A small classroom robot arm needs the fixed half of its gripper, which also carries the servo that drives the other half; 3,000 a year, used indoors. Measured from the face centre of the wrist's roll horn (x forward, z up), it meets that horn, a 19.2 mm disc with four M3 threads 2.5 deep on a 14 mm circle at 45° and a centre screw whose head, 5.6 mm wide, stands 1.5 proud; a servo whose output axis points left at x 23.4, z 20.2, its body 24.7 long in x, 29 wide (32 over its raised covers, which are 14 wide in x), from 10.1 above the axis to 35.1 below, with pairs of holes for 2 mm tapping screws, 20.5 apart, 29 (left face) and 32.75 (right) below the axis, and its lead's plug on the right, 14 below the axis; and the moving finger's tip, which closes on z −8 at x 100 with up to 25 N. The roll runs from −157° to 163° against a wrist lug, 20° wide, at 13.5 to 20 mm radius on the right, ending at x 3.6. The wrist's front face lies at x 0.9 and leaves a radius of 12.5 mm free round the horn.

Finger and servo housing are one PLA print, so the pinch crosses no joint between them. It stands on its keel with the servo pocket upward, and the layers run along the finger. The finger's back rises only about 19° from the bed, so it needs support, as do the horn's boss and the lug at the rear. At x 83 the finger is about 14 mm wide and 10 high: 25 N × 17 mm / 230 mm³ is 1.8 MPa if solid, so a partly filled finger will do.

The last 10 mm of the gripping face lie at z −8. Behind them the face steps back 1 mm twice, which keeps thin things at the tip.

The horn's screws go in from inside the empty pocket, through a 3.5 mm floor, so an M3 × 6 fills the horn's 2.5 mm of thread. The servo then drops in from above, and a 10 mm hole below lets it be pushed out. A lug 20° wide, set 3° off the left side, meets the wrist's lug after 183 − 20 = 163° one way and 177 − 20 = 157° the other.

The model, in FreeCAD:

```python
"""Fixed jaw. The housing of servo 6 and its finger, in one piece."""

import math
import FreeCAD as App
import Part
from FreeCAD import Vector

J5_X = 61.1
J6_X, J6_Z = 23.4, 20.2
RANGES = dict(pan=(-110, 110), lift=(-104, 100), elbow=(-103.5, 90.5), pitch=(-95, 95), roll=(-157, 163), grip=(-10, 100))
SERVO_NOSE, SERVO_TAIL, SERVO_HALF, SERVO_FACE = 10.1, -35.1, 12.35, 14.5
RAISED_HALF, RAISED_Z = 7, 16
MOUNT_Y = 10.25
MOUNT_X = {1: -29, -1: -32.75}
HORN_D = 19.2
HORN_FACE = 18.3
HORN_PCD = 14
SOCKET_X = -14
EDGE = 2.5
FIT, FACE_FIT, LEAD_IN = 0.2, 0.1, 0.5
M3_CLEAR = 3.4
M3_BORE = 6
M3_FLOOR = 3.5
M2_CLEAR = 2.2
M2_BORE = 4.3
M2_FLOOR = 2
HORN_PILOT = 0.9  # the horn's seat is so deep
GROOVE_W, GROOVE_DEPTH = 5.8, 1.7  # for the horn's centre screw
WALL = 1.6
WRIST_FRONT = 62
STOP_R, STOP_ANGLE, STOP_GAP = (13.5, 20), 20, 0.4  # the roll's two lugs
HAND_REAR, HAND_FRONT, HAND_HALF, HAND_KEEL, HAND_TOP, HAND_BOTTOM, HAND_CHINE, HAND_SHOULDER = 4, 41, 23, 13, 27, -35, -15, 9
HAND_BOSS_D, PUSH_HOLE = 24, 10  # the hole is for pushing the servo out
HAND_PLATE, HAND_POST, HAND_RIB_Y, HAND_BAY = 2.4, 5.5, 6.5, 12  # inside: thickness of the rear plate, length in x of the posts for the M2 screws, the ribs' distance from the middle, half width of the bay behind the servo
GRIP_Z, GRIP_STEP, GRIP_PADS = -8, 1, (10, 20)  # the gripping faces meet at GRIP_Z, and step back at these distances from the tip
FIXED_FINGER = [(39, 14, -34, GRIP_Z, 4), (52, 11.5, -30, GRIP_Z, 4), (65, 9.5, -26, GRIP_Z, 4), (78, 7.8, -22, GRIP_Z, 3.5), (91, 6.2, -17.5, GRIP_Z, 3), (104, 4.6, -12, GRIP_Z, 2.5)]
FINGER_EDGE, FINGER_NOSE = 0.8, 4
PIN_HOLE_D = 1.5
FIXED_HOLES = [(52, -23), (87, -13.5)]
SIDES = (1, -1)
HERE = App.Placement()
X, Y, Z = Vector(1, 0, 0), Vector(0, 1, 0), Vector(0, 0, 1)


def frame(origin, x, z):
    return App.Placement(origin, App.Rotation(x, z.cross(x), z))


SERVO_6 = frame(Vector(J6_X, 0, J6_Z), Z, Y)
HORN_5 = frame(Vector(-HORN_FACE, 0, 0), Y, X)
PLANE_XZ = frame(Vector(0, 0, 0), X, Vector(0, -1, 0))


def plane_yz(x):
    return frame(Vector(x, 0, 0), Y, X)


def turn(axis, angle):
    return App.Placement(Vector(0, 0, 0), App.Rotation(axis, angle))


def pos(x, y, z):
    return App.Placement(Vector(x, y, z), App.Rotation())


def face_of(side):
    """Turns z to point out of the servo's output face (1) or its rear face (-1)."""
    return turn(X, 0 if side > 0 else 180)


def horn_holes():
    return [turn(Z, 45 + 90 * k) * pos(HORN_PCD / 2, 0, HORN_FACE) for k in range(4)]


def mount_holes(side):
    return [face_of(side) * pos(MOUNT_X[side], k * MOUNT_Y, SERVO_FACE) for k in SIDES]


def outline(plane, corners):
    """A polygon through (u, v) or (u, v, radius) corners."""
    points = [Vector(c[0], c[1], 0) for c in corners]
    bends = []
    for i, corner in enumerate(corners):
        point = points[i]
        if len(corner) == 2:
            bends.append([plane.multVec(point)])
            continue
        radius = corner[2]
        before = (points[i - 1] - point).normalize()
        after = (points[(i + 1) % len(points)] - point).normalize()
        half = before.getAngle(after) / 2
        reach = radius / math.tan(half)
        middle = point + (before + after).normalize() * (radius / math.sin(half) - radius)
        bends.append([plane.multVec(p) for p in (point + before * reach, middle, point + after * reach)])
    edges = []
    for i, bend in enumerate(bends):
        if len(bend) == 3:
            edges.append(Part.Arc(*bend).toShape())
        edges.append(Part.LineSegment(bend[-1], bends[(i + 1) % len(bends)][0]).toShape())
    return Part.Face(Part.Wire(edges))


def both_sides(corners):
    """Closes half an outline by its mirror image across the first axis."""
    return corners + [(c[0], -c[1], *c[2:]) for c in reversed(corners) if c[1]]


def both_ways(face, reach):
    """Extrudes a face by the vector reach and as far the other way."""
    return face.translated(reach * -1).extrude(reach * 2)


def about(half, middle=0):
    return middle - half, middle + half


def block(x, y, z, at=HERE):
    box = Part.makeBox(x[1] - x[0], y[1] - y[0], z[1] - z[0], Vector(x[0], y[0], z[0]))
    return box.transformed(at.toMatrix())


def rod(d, z, at=HERE):
    return Part.makeCylinder(d / 2, z[1] - z[0], Vector(0, 0, z[0])).transformed(at.toMatrix())


def teardrop(d, z, at):
    """A hole that points toward the printer's up, so that it needs no support."""
    axis = at.Rotation.multVec(Z)
    place = frame(at.Base + axis * z[0], Z, axis)
    r, t = d / 2, d / 2 / math.sqrt(2)
    low, tip, high, back = [place.multVec(Vector(u, v, 0)) for u, v in ((t, -t), (2 * t, 0), (t, t), (-r, 0))]
    drop = Part.Wire([
        Part.LineSegment(low, tip).toShape(),
        Part.LineSegment(tip, high).toShape(),
        Part.Arc(high, back, low).toShape(),
    ])
    return Part.Face(drop).extrude(axis * (z[1] - z[0]))


def servo_pocket(body, at, nose, mouth, reach=12):
    """The room of an STS3215, with a lead-in at its mouth, grooves for its raised covers and seats for its M2 screws."""
    length = (SERVO_TAIL - FIT, nose)
    body = body.cut(block(length, about(SERVO_HALF + FIT), about(SERVO_FACE + FACE_FIT), at)).removeSplitter()
    body = body.makeChamfer(LEAD_IN, [e for e in body.Edges if mouth(e.CenterOfMass)])
    body = body.cut(block(length, about(RAISED_HALF + 2 * FIT), about(RAISED_Z + 2 * FIT), at)).removeSplitter()
    seats = [at * hole for side in SIDES for hole in mount_holes(side)]
    floor = FACE_FIT + M2_FLOOR
    body = body.cut([rod(M2_CLEAR, (-0.5, floor), seat) for seat in seats])
    return body.cut([teardrop(M2_BORE, (floor, reach), seat) for seat in seats]).removeSplitter()


def stop_lug(middle, radii, x):
    """A sector about x, its middle turned so far from y."""
    corners = [(x[0], radii[0]), (x[1], radii[0]), (x[1], radii[1]), (x[0], radii[1])]
    lug = outline(turn(X, middle - STOP_ANGLE / 2), corners)
    return lug.revolve(Vector(0, 0, 0), X, STOP_ANGLE)


def hand_body():
    """The housing of servo 6, screwed from inside to the roll horn."""
    wall = J6_X - SERVO_HALF - FIT
    section = [(HAND_HALF, HAND_TOP, 8), (HAND_HALF, HAND_CHINE, 12), (HAND_KEEL, HAND_BOTTOM, 4)]
    section += [(-y, z, r) for y, z, r in section[::-1]]
    hand = outline(plane_yz(HAND_REAR), section).extrude(X * (HAND_FRONT - HAND_REAR))
    hand = hand.makeFillet(EDGE, [e for e in hand.Edges if e.CenterOfMass.x < HAND_REAR + 0.01])
    hand = hand.makeChamfer(1, [e for e in hand.Edges if e.CenterOfMass.x > HAND_FRONT - 0.01])
    notch = outline(PLANE_XZ, [(wall, HAND_TOP), (wall, HAND_SHOULDER), (HAND_FRONT, -3), (HAND_FRONT, HAND_TOP)])
    hand = hand.cut(both_ways(notch, Y * HAND_HALF)).removeSplitter()

    hand = hand.fuse(rod(HAND_BOSS_D, (HORN_FACE - HORN_PILOT, HORN_FACE + HAND_REAR), HORN_5)).removeSplitter()
    hand = hand.cut(rod(HORN_D + 2 * FIT, (HORN_FACE - HORN_PILOT, HORN_FACE), HORN_5))
    rims = [e for e in hand.Edges if e.CenterOfMass.x < 0.01 - HORN_PILOT]
    hand = hand.makeChamfer(LEAD_IN, [min(rims, key=lambda e: e.Length)])
    hand = hand.cut(rod(GROOVE_W, (HORN_FACE, HORN_FACE + GROOVE_DEPTH), HORN_5))
    holes = [HORN_5 * hole for hole in horn_holes()]
    hand = hand.cut([rod(M3_CLEAR, (0, M3_FLOOR), hole) for hole in holes])
    hand = hand.cut([teardrop(M3_BORE, (M3_FLOOR, wall + 1), hole) for hole in holes]).removeSplitter()

    # the pocket's mouth lies in the sloping top
    hand = servo_pocket(hand, SERVO_6, SERVO_NOSE,
                        lambda c: wall + 1 < c.x < HAND_FRONT - 2 and abs(c.y) < SERVO_FACE + 1 and c.z > -3)
    hand = hand.cut(block((J6_X, HAND_FRONT), about(SERVO_FACE), (GRIP_Z, HAND_TOP))).removeSplitter()
    hand = hand.cut(block((SOCKET_X - 3.5, 0), about(SERVO_HALF), (-HAND_HALF, 0), SERVO_6)).removeSplitter()
    hand = hand.cut(rod(PUSH_HOLE, (HAND_BOTTOM, 0), pos(J6_X, 0, 0)))

    plate, front, floor = HAND_REAR + HAND_PLATE, 2 * J6_X - wall, J6_Z + SERVO_TAIL - FIT
    inside = outline(plane_yz(plate), section).makeOffset2D(-WALL)
    shell = inside.extrude(X * (front - plate))
    shell = shell.cut([block((plate - 1, front + 1), about(WALL / 2, k * HAND_RIB_Y), (HAND_BOTTOM, floor)) for k in SIDES])
    brow = HAND_TOP - HAND_PLATE
    bay = [(plate, HAND_BOTTOM), (wall + 1, HAND_BOTTOM), (wall + 1, brow), (plate, brow + plate - wall - 1)]
    wings = [(plate, HAND_SHOULDER), (wall + 1, HAND_SHOULDER), (wall + 1, brow), (plate, brow + plate - wall - 1)]
    keel = [(wall, HAND_BOTTOM), (front, HAND_BOTTOM), (front, floor), (wall, floor)]
    flanks = [(x, z) for x, rise in ((wall + HAND_POST, 1), (front - HAND_POST, -1)) for z in (HAND_BOTTOM, HAND_TOP)[::rise]]
    for pocket, half in ((bay, HAND_BAY), (wings, HAND_HALF - 3), (keel, SERVO_FACE - 1), (flanks, HAND_HALF)):
        hand = hand.cut(shell.common(both_ways(outline(PLANE_XZ, pocket), Y * half))).removeSplitter()

    lug = stop_lug(-sum(RANGES["roll"]) / 2, (HAND_BOSS_D / 2 - 1, STOP_R[1]), (WRIST_FRONT + STOP_GAP - J5_X, HAND_REAR + 1))
    return hand.fuse(lug).removeSplitter()


def finger(rows):
    """A smooth finger along x with a round tip and a stepped gripping face."""
    root, tip = rows[0][0], rows[-1][0]
    first, second = (tip - pad for pad in GRIP_PADS)
    sections = []
    for x, half, low, high, radius in rows:
        corners = [(-half, low, radius), (half, low, radius), (half, high, FINGER_EDGE), (-half, high, FINGER_EDGE)]
        sections.append(outline(plane_yz(x), corners).OuterWire)
    blade = Part.makeLoft(sections, True, False, False, 8)
    nose = [(root - 1, HAND_HALF), (tip - 2 * FINGER_NOSE, 2.5 * FINGER_NOSE), (tip - 0.2, FINGER_NOSE / 2, FINGER_NOSE)]
    blade = blade.common(both_ways(outline(HERE, both_sides(nose)), Z * -HAND_BOTTOM))
    face = [(first + 8, -8), (first - GRIP_STEP, GRIP_STEP), (second, GRIP_STEP), (second - GRIP_STEP, 2 * GRIP_STEP),
            (HAND_FRONT + 6, 2 * GRIP_STEP), (HAND_FRONT, -GRIP_STEP), (HAND_FRONT, -8)]
    return blade.cut(both_ways(outline(PLANE_XZ, [(x, GRIP_Z - depth) for x, depth in face]), Y * HAND_HALF))


jaw = hand_body().fuse(finger(FIXED_FINGER)).removeSplitter()
holes = [Part.makeCylinder(PIN_HOLE_D / 2, 2 * HAND_HALF, Vector(x, -HAND_HALF, z), Y) for x, z in FIXED_HOLES]
result = jaw.cut(holes)
Part.show(result)
```
